- Keeps a ring gear and three planets from rising into a worm that crosses just above them, in a valve actuator. Heights (z) are from the mounting face, y from the gears' axis.
- Ring gear: top at z = 63, from 32.8 to 44.5 mm radius. Planets: tops at 63.1, reaching 35 mm radius. Both turn slowly in grease.
- Motor worm: 20.8 mm diameter, crossing at y = -36, z = 75.
- Hand worm: 27.5 mm diameter, crossing at y = 54, z = 58. Cranking it can lift the ring with up to about 9 N m / 11.75 mm = 0.77 kN.
- On the axis: a sun gear 25 mm across, and a wheel 59 mm across from z = 68 to 82.
- Room: a round chamber of 90 mm diameter.
- Steel deck above, underside at z = 93, with 3 mm holes on a 42.5 mm radius at 0, 90 and 180°.
- 3,000 a year.

The deck is the nearest fixed face above the gears, so the spacer is a cup that reaches up to it. The deck then holds it down without screws.

- **Floor:** 2.5 mm thick, underside at z = 63.5. The ring can rise only 0.5 mm, which still leaves 1.1 mm under the motor worm. A 28 mm hole clears the sun.
- **Wall:** about 3 mm thick and 88 mm across at the top. It rises from the floor's outer edge, so the ring's lift goes up it to the deck. Its foot is coned and passes the hand worm by 1 mm.
- **Gap:** the cup is cut off at y = -24, about 1 mm clear of the motor worm. Three 2.7 mm pegs in the deck's holes stop it from turning into that worm.

PA6 slides quietly on greased gear faces, and moulding forms cup and pegs in one shot. The gap's faces slope 3°, so the mould's halves can shut on each other there.

The part in CadQuery (millimetres):

```python
"""Gear spacer. Holds down the ring and the planets."""

from math import cos, radians, sin, tan
import cadquery as cq

SHUT_OFF = tan(radians(3))  # slope of the faces along which a mould's halves shut on each other


def polar(r, angle, centre=(0, 0)):
    return centre[0] + r * cos(radians(angle)), centre[1] + r * sin(radians(angle))


RING_Z1 = 63
CHAMBER_R = 46
SPACER_FLOOR, SPACER_T = RING_Z1 + 0.5, 2.5  # keeps ring and planets 1.1 under the motor worm
DECK_Z = 93

SPACER_PEGS = [polar(42.5, a) for a in (0, 90, 180)]


def spacer_gap():
    """Where the motor worm passes."""
    edge, top = -24, DECK_Z + 3
    return (
        cq.Workplane("YZ", origin=(-50, 0, 0))
        .polyline([(edge, RING_Z1), (edge - (top - RING_Z1) * SHUT_OFF, top), (-50, top), (-50, RING_Z1)])
        .close()
        .extrude(100)
    )


floor, top, r = SPACER_FLOOR, SPACER_FLOOR + SPACER_T, CHAMBER_R - 2
pegs = cq.Workplane("XY", origin=(0, 0, DECK_Z)).pushPoints(SPACER_PEGS).circle(2.7 / 2).extrude(2.5)
spacer = (
    cq.Workplane("XZ")
    .polyline([(14, floor), (r - 4, floor), (r - 0.4, top + 3), (r, DECK_Z), (r - 3, DECK_Z), (r - 3.4, top + 3.8), (r - 5.7, top), (14, top)])
    .close()
    .revolve(360, (0, 0, 0), (0, 1, 0))
    .cut(spacer_gap())
    .union(pegs)
)

result = spacer
```
